The reducer that rolls a robot's forearm has a hollow input shaft, and this gear drives it. Take the shoulder on that shaft as zero and count rearward.

The seat is ground to 45.015 mm across, with a flat key 14 wide and 22 long centred at 12 mm, and a circlip groove whose front edge is at 24 mm. The driving pinion has 48 teeth, module 1.5, 20°, from 11 to 24 mm, on a centre distance of 81 mm; the shaft turns at four fifths of its speed. Up to 8 mm the gear stands in a round passage 70 mm wide; beyond that there is room for the teeth. The next gear's circlip begins at 30.5 mm.

Peak torque is 17.5 N m, reversing, at up to 2,460 rpm in grease. There must be no play on the shaft, yet a fitter must be able to take the gear off. 1,200 a year.

Four fifths of the pinion's speed means 60 teeth, 93 mm over the tips. They cannot enter the 70 mm passage, so the toothed rim lies from 12 to 24 mm, 4 mm clear of the passage's mouth. A 60 mm hub fills the rest of the seat down to the shoulder and leaves 5 mm all round in the passage.

The gear thus bears on the shoulder with its hub and on the circlip with its rim, and needs no spacer. At the keyway's corners 4.2 mm of hub remains.

The bore is ground for a grip of 0.015 mm and the gear goes on warm, so reversing does not work the key loose. For the same reason it will not slide off by hand: two M6 threads through the rim, on a 70 mm circle, take a puller.

It is 16MnCr5, turned, broached, hobbed and case-hardened.

CAD program (CadQuery, mm):

```python
"""Roll gear. z = 0 is the rim's rear face, which bears on the circlip; z runs forward, so the shaft's shoulder is at 24."""

import math
import cadquery as cq

LEAD_IN = 0.5


def polar(radius, angle):
    return (radius * math.cos(math.radians(angle)), radius * math.sin(math.radians(angle)))


BACKLASH = 0.04  # off each tooth, in modules; the driving pinion may then stand 0.16 too near this gear
PRESSURE_ANGLE = 20
MODULE, COUNT = 1.5, 60
TIP = MODULE * (COUNT + 2)


def half_tooth(module, count, radius, backlash, pressure_angle=20):
    """Half the angle that an involute tooth takes up at a radius."""
    at_pitch = math.radians(pressure_angle)
    pressure = math.acos(min(1, module * count / 2 * math.cos(at_pitch) / radius))
    return (math.pi / 2 - backlash) / count + math.tan(at_pitch) - at_pitch - math.tan(pressure) + pressure


def tooth_gaps(module, count, start, end):
    """What a hob takes from the blank; a tooth points along +x."""
    tip, root = TIP / 2 + 0.15 * module, module * (count / 2 - 1.25)
    (u0, v0), (u1, v1), (u2, v2) = [
        polar(radius, -math.degrees(math.pi / count - half_tooth(module, count, radius, BACKLASH, PRESSURE_ANGLE)))
        for radius in (root, (root + tip) / 2, tip)
    ]
    gap = (
        cq.Workplane("XY", origin=(0, 0, start - 0.2))
        .moveTo(u0, v0)
        .threePointArc((u1, v1), (u2, v2))
        .lineTo(u2, -v2)
        .threePointArc((u1, -v1), (u0, -v0))
        .close()
        .extrude(end - start + 0.4)
        .val()
    )
    return cq.Workplane("XY").polarArray(0, 180 / count, 360, count).eachpoint(lambda place: gap.moved(place))


WHEEL_WIDTH = 12
WHEEL_BORE = 45
HUB, HUB_FRONT = 60, 24
PULLER_THREAD, PULLER_CIRCLE = 6, 70

# A DIN 6885 key on the +x side of the shaft; hollow shafts take the low form of part 3.
KEY_WIDTH, KEY_HEIGHT = 14, 6
KEY_FLOOR = WHEEL_BORE / 2 - 4
KEY_ROOF = KEY_FLOOR + KEY_HEIGHT + 0.3

blank = (
    cq.Workplane("XZ")
    .polyline([
        (WHEEL_BORE / 2 + LEAD_IN, 0),
        (TIP / 2 - LEAD_IN, 0),
        (TIP / 2, LEAD_IN),
        (TIP / 2, WHEEL_WIDTH),
        (HUB / 2, WHEEL_WIDTH),
        (HUB / 2, HUB_FRONT - LEAD_IN),
        (HUB / 2 - LEAD_IN, HUB_FRONT),
        (WHEEL_BORE / 2 + LEAD_IN, HUB_FRONT),
        (WHEEL_BORE / 2, HUB_FRONT - LEAD_IN),
        (WHEEL_BORE / 2, LEAD_IN),
    ])
    .close()
    .revolve(360, (0, 0, 0), (0, 1, 0))
)

keyway = cq.Workplane("XY").box(KEY_ROOF, KEY_WIDTH, HUB_FRONT, centered=(False, True, False))

puller_threads = (
    cq.Workplane("XY")
    .pushPoints([(0, PULLER_CIRCLE / 2), (0, -PULLER_CIRCLE / 2)])
    .circle(PULLER_THREAD / 2)
    .extrude(WHEEL_WIDTH)
)

wheel = blank.cut(tooth_gaps(MODULE, COUNT, 0, WHEEL_WIDTH)).cut(keyway).cut(puller_threads)

result = wheel
```
